Between a robot's palm and each finger sits a small block that swings sideways and carries the knuckle. Its swing axis is y, toward the back of the hand; z points to the fingertip; mm. 80 a year.

- Swing: ±15° on a 3 x 30 pin, between bearings with faces at y = -7.5 and 16. The next knuckle is 23.7 away; the controller keeps the two from meeting.
- Drive: 14-tooth pinion, module 1, profile shift +0.3, 23 below the axis, y = 11.9 to 15.5; 0.37 N m at stall.
- Knuckle: 3 mm pin along x at z = 14. The link's hub fills x = -2.5 to 5.9, radius 7.8.
- Tendons (333 N at stall) run at x = 4.4, radius 7.2; their sheaths end here in 3.4 mm caps.
- Two coupling cords are fixed at x = -4.4, radius 7.2, one with 3 mm of take-up.
- The link stops 21° behind straight. Its side plates fill x = 6.3 to 9 on both sides; their back edge lies 3.8 off the link's axis at 6 along, and 5.2 at 14.

A centre distance of 23 with 14 teeth asks for a 32-tooth wheel. Its teeth are shifted by -0.3 against the pinion's +0.3, so the distance stays 23. The block swings only 15° each way, 1.3 teeth, so a sector of five teeth is enough and leaves room for the neighbours. It is printed in one with the block: at stall the teeth carry just 0.37 N m / 16 mm = 23 N.

The fork is 18 mm wide, with eyes 2.7 thick. One eye carries the coupling cords' fixed drum on its inner face, and an M2 screw in a well beside it draws them taut. On the other side two seats take the sheaths. They lie 10.5 mm below the knuckle and lean 16.4°, along the drum's tangents, so the tendons run off straight. Below them the block is cut away for the sheaths' curve.

Horns on both eyes meet the link's back edge at 21°. Small raised rings face the bearings and touch only their inner rings. Laser-sintered PA12 allows all these angles; the pins' holes are reamed.

CAD program (CadQuery, mm):

```python
"""Knuckle mount."""

import math
import cadquery as cq

SIDES = (-1, 1)
GAP = 0.4  # between printed faces that move
OVERRUN = 1  # degrees from the end of a driven range to its stop
TIGHT = 0.04  # finished seats of pins and bearings are this much under what is pressed into them; they are printed with stock, and reamed
LEAD_IN = 0.3
PILOT = {2: 1.6, 2.2: 1.8, 2.9: 2.3}  # for thread-forming screws
PIN_D = 3
CORD_D = 0.9  # tendons and coupling cords: pre-stretched polyethylene braid, 1300 N
SOCKET_D, SOCKET_DEPTH, EYE_D = 3.6, 5, 1.3  # seat of a sheath's cap, and hole for a bare cord, which runs straight through it
ANCHOR_L, ANCHOR_W, ANCHOR_RISE, KNOT_D = 3.6, 3, 1.4, 2.4  # a coupling cord passes through a lug in its groove, with a knot on either side
GROOVE_W, LIP = 1.4, 0.6  # a drum's groove, and its rim over the middle of the cord
KNOT_ON_FIXED = 135
TAKE_UP_L, TAKE_UP_WELL, TAKE_UP_OUT, TAKE_UP_X = 6, 4.4, 3.7, 0.3  # an M2 screw draws each pair of coupling cords taut: its well, and its axis beyond the drum's cord and lane
TAKE_UP_ANGLE, TAKE_UP_AT, TAKE_UP_FLOOR = 52, 7, 9  # it lies along the tangent at this angle; there its head, half way along its 3 of travel, and the well's floor
MODULE = 1
WHEEL_TEETH = 32
SECTOR_TEETH = 5
SHIFT = 0.3
BACKLASH = 0.3
GEAR_Y = (11.9, 15.5)
MOUNT_HALF, MOUNT_LOW, MOUNT_CHEEK, KNUCKLE_Z = 7, -6.5, 6, 14
MOUNT_RING_SEAT = 0.35
SPREAD_PIN = 30
FINGER_HALF = 9
FORK_HALF = 6.3
HUB_IN = 2.5
LANE = 4.4
BIG_R = 7.2
BIG_RIM = BIG_R + LIP
TENDON_SEAT, TENDON_SLANT = 10.5, 16.4  # a sheath ends this far below its drum's axis, and points along the drum's tangent
KNUCKLE_HORN = (10.5, 9.1)
RING_SEAT_D = 4.3  # shuts in a bearing's inner ring
THRUST_D, THRUST_H = 6.5, 0.25  # a land on each eye of a fork, which guides the hub and shuts in its bush
BASE_PLATE = ((3.8, 6), (5.2, 14), (5, 27), (3.2, 32.5))  # half height, z
KNUCKLE_RANGE = (-20, 100)  # of the joint; in an empty fist the tips reach the palm at 80 to 85
X = cq.Vector(1, 0, 0)
Y = cq.Vector(0, 1, 0)


def sin(degrees):
    return math.sin(math.radians(degrees))


def cos(degrees):
    return math.cos(math.radians(degrees))


def front_view(corners, y0, y1):
    """An outline in x and z, extruded from y0 to y1."""
    return cq.Workplane("XZ", origin=(0, y1, 0)).polyline(corners).close().extrude(y1 - y0)


def both_sides(half):
    return [*half, *[(-u, v) for u, v in reversed(half)]]


def block(x0, x1, y0, y1, z0, z1):
    middle = ((x0 + x1) / 2, (y0 + y1) / 2, (z0 + z1) / 2)
    return cq.Workplane("XY", origin=middle).box(abs(x1 - x0), abs(y1 - y0), abs(z1 - z0))


def boss(d, at, way, length):
    return cq.Workplane(cq.Plane(origin=at, normal=way)).circle(d / 2).extrude(length)


def seat(d, at, way, depth):
    """A bore with a lead-in at its mouth."""
    lead_in = cq.Solid.makeCone(d / 2 + LEAD_IN, d / 2, LEAD_IN, cq.Vector(at), way)
    return boss(d, at, way, depth).union(lead_in)


def groove(body, x, z, r, knot):
    """A cord's groove round a drum; coupling cords are knotted at a lug in it."""
    ring = (
        cq.Workplane("YZ", origin=(x, 0, z))
        .circle(r + LIP + 0.2)
        .circle(r - CORD_D / 2)
        .extrude(GROOVE_W / 2, both=True)
    )

    def turned(shape):
        return shape.rotate((0, 0, z), (1, 0, z), -knot)

    lug = cq.Workplane("YZ", origin=(x, 0, z + r)).box(ANCHOR_L, 2 * ANCHOR_RISE, ANCHOR_W)
    eye = cq.Workplane("XZ", origin=(x, 0, z + r)).circle(EYE_D / 2).extrude(ANCHOR_L / 2, both=True)
    body = body.cut(ring).union(turned(lug)).cut(turned(eye))
    for s in SIDES:
        room = boss(KNOT_D, (x, s * ANCHOR_L / 2, z + r), Y * s, KNOT_D)
        body = body.cut(turned(room))
    return body


def stop_horn(side, z, size, edge, end):
    """A horn on a fork's eye. The link's back edge, through these two points (y, z) of its own, lands on it just past the end of its range."""
    (reach, back), ((y0, z0), (y1, z1)), turn = size, edge, OVERRUN - end
    face = [(y0 + (y1 - y0) * (v - z0) / (z1 - z0), v) for v in (BIG_R - 2, reach)]
    face = [(u * cos(turn) + v * sin(turn), z + v * cos(turn) - u * sin(turn)) for u, v in face]
    corners = [*face, (back, face[1][1] - 1), (back, z + 1), (BIG_R - 2, z - BIG_R + 2)]
    return (
        cq.Workplane("YZ", origin=(min(side * FORK_HALF, side * FINGER_HALF), 0, 0))
        .polyline(corners)
        .close()
        .extrude(FINGER_HALF - FORK_HALF)
        .edges(cq.selectors.NearestToPointSelector((side * (FORK_HALF + FINGER_HALF) / 2, back, z + 1)))
        .fillet(3)
    )


def tendon_line(side, z=0):
    """Where a tendon's sheath is seated below the drum at this height, and the way that its cord runs from there."""
    y = (BIG_R - TENDON_SEAT * sin(TENDON_SLANT)) / cos(TENDON_SLANT)
    return cq.Vector(LANE, side * y, z - TENDON_SEAT), cq.Vector(0, side * sin(TENDON_SLANT), cos(TENDON_SLANT))


def take_up_line(side, z, r, fixed):
    """The take-up screw of the drum in this lane: the underside of its head, the way that it is driven, and the way from the drum to it."""
    along = -1 if fixed else 1
    way = cq.Vector(0, -cos(TAKE_UP_ANGLE), along * sin(TAKE_UP_ANGLE))
    out = cq.Vector(0, sin(TAKE_UP_ANGLE), along * cos(TAKE_UP_ANGLE))
    return cq.Vector(side * (LANE + TAKE_UP_X), 0, z) + out * (r + TAKE_UP_OUT) + way * TAKE_UP_AT, way, out


def take_up(body, *drum):
    """One of two coupling cords runs on through its lug, and ends in an eye under the head of a screw: driven in, this draws both taut."""
    head, way, out = take_up_line(*drum)
    floor = head + way * (TAKE_UP_FLOOR - TAKE_UP_AT)
    slot = (
        cq.Workplane(cq.Plane(origin=floor - out * (TAKE_UP_OUT / 2) - X * (drum[0] * TAKE_UP_X), xDir=X, normal=way * -1))
        .rect(GROOVE_W, TAKE_UP_OUT)
        .extrude(TAKE_UP_FLOOR - ANCHOR_L)
    )
    return (
        body.cut(boss(TAKE_UP_WELL, floor, way * -1, 2 * TAKE_UP_FLOOR))
        .cut(seat(PILOT[2], floor, way, TAKE_UP_L))
        .cut(slot)
    )


def teeth(y0, y1, count, shift, middles):
    """Involute teeth on their root circle, at these angles."""
    pitch = MODULE * count / 2
    base, root, tip = pitch * cos(20), pitch + MODULE * (shift - 1.25), pitch + MODULE * (shift + 1)
    involute = lambda r: math.degrees(math.sqrt((r / base) ** 2 - 1) - math.acos(base / r))
    thickness = MODULE * (math.pi / 2 + 2 * shift * math.tan(math.radians(20))) - BACKLASH / 2
    half = lambda r: math.degrees(thickness / 2 / pitch) + involute(pitch) - involute(max(r, base))
    flank = [(r * cos(half(r)), r * sin(half(r))) for r in (base, (base + tip) / 2, tip)]
    foot = ((root - 0.3) * cos(half(base)), (root - 0.3) * sin(half(base)))
    low = [(u, -v) for u, v in flank]
    plane = cq.Workplane("XZ", origin=(0, y1, 0))
    tooth = (
        plane.moveTo(foot[0], -foot[1])
        .lineTo(*low[0])
        .threePointArc(low[1], low[2])
        .lineTo(*flank[2])
        .threePointArc(flank[1], flank[0])
        .lineTo(*foot)
        .close()
        .extrude(y1 - y0)
    )
    gear = plane.circle(root).extrude(y1 - y0)
    for angle in middles:
        gear = gear.union(tooth.rotate((0, 0, 0), (0, -1, 0), angle))
    return gear


MOUNT_DRUM = (-1, KNUCKLE_Z, BIG_R, True)

top, wheel = KNUCKLE_Z - BIG_RIM - GAP, MODULE * WHEEL_TEETH / 2
fan = (SECTOR_TEETH / 2) * 360 / WHEEL_TEETH

middles = [-90 + (k - SECTOR_TEETH // 2) * 360 / WHEEL_TEETH for k in range(SECTOR_TEETH)]
sector = both_sides([(4.5, 0), (wheel * sin(fan) * 0.92, -wheel * cos(fan) * 0.92), ((wheel + 4) * sin(fan), -(wheel + 4) * cos(fan))])
mount = (
    teeth(*GEAR_Y, WHEEL_TEETH, -SHIFT, middles)
    .intersect(front_view(sector, *GEAR_Y))
    .union(boss(10, (0, MOUNT_HALF, 0), Y, GEAR_Y[1] - MOUNT_HALF))
    .union(front_view(both_sides([(FINGER_HALF, top), (FINGER_HALF, -1.5), (5.5, MOUNT_LOW)]), -MOUNT_HALF, MOUNT_HALF))
)

# the eyes of the fork, with the pin's holes; a drum on the inner face of one anchors the next link's coupling cords
for s in SIDES:
    inner = HUB_IN + GAP if s < 0 else FORK_HALF
    mount = mount.union(block(s * FORK_HALF, s * FINGER_HALF, -MOUNT_CHEEK, MOUNT_CHEEK, top, KNUCKLE_Z))
    mount = mount.union(boss(2 * BIG_RIM, (s * inner, 0, KNUCKLE_Z), X * s, FINGER_HALF - inner))
    if s < 0:
        mount = groove(mount, s * LANE, KNUCKLE_Z, BIG_R, KNOT_ON_FIXED)
    mount = (
        mount.union(boss(THRUST_D, (s * inner, 0, KNUCKLE_Z), X * -s, THRUST_H))
        .cut(seat(PIN_D - TIGHT, (s * FINGER_HALF, 0, KNUCKLE_Z), X * -s, FINGER_HALF - inner + THRUST_H))
        .union(stop_horn(s, KNUCKLE_Z, KNUCKLE_HORN, BASE_PLATE[:2], KNUCKLE_RANGE[0]))
    )

mount = mount.cut(block(LANE - SOCKET_D / 2 - LEAD_IN, FINGER_HALF, -MOUNT_HALF, MOUNT_HALF, MOUNT_LOW, -1.9))  # the sheaths curve away below their seats
for s in SIDES:
    floor, up = tendon_line(s, KNUCKLE_Z)
    mouth = floor - up * SOCKET_DEPTH
    mount = (
        mount.cut(seat(SOCKET_D, mouth, up, SOCKET_DEPTH))
        .cut(boss(SOCKET_D + 2 * LEAD_IN, mouth, up * -1, 1.5))
        .cut(boss(EYE_D, floor, up, SOCKET_DEPTH - 1))
    )
mount = take_up(mount, *MOUNT_DRUM)

mount = (
    mount.union(boss(RING_SEAT_D, (0, -MOUNT_HALF, 0), Y * -1, MOUNT_RING_SEAT))
    .union(boss(RING_SEAT_D, (0, GEAR_Y[1], 0), Y, MOUNT_RING_SEAT))
    .cut(seat(PIN_D - TIGHT, (0, GEAR_Y[1] + MOUNT_RING_SEAT, 0), Y * -1, SPREAD_PIN))
)

result = mount
```
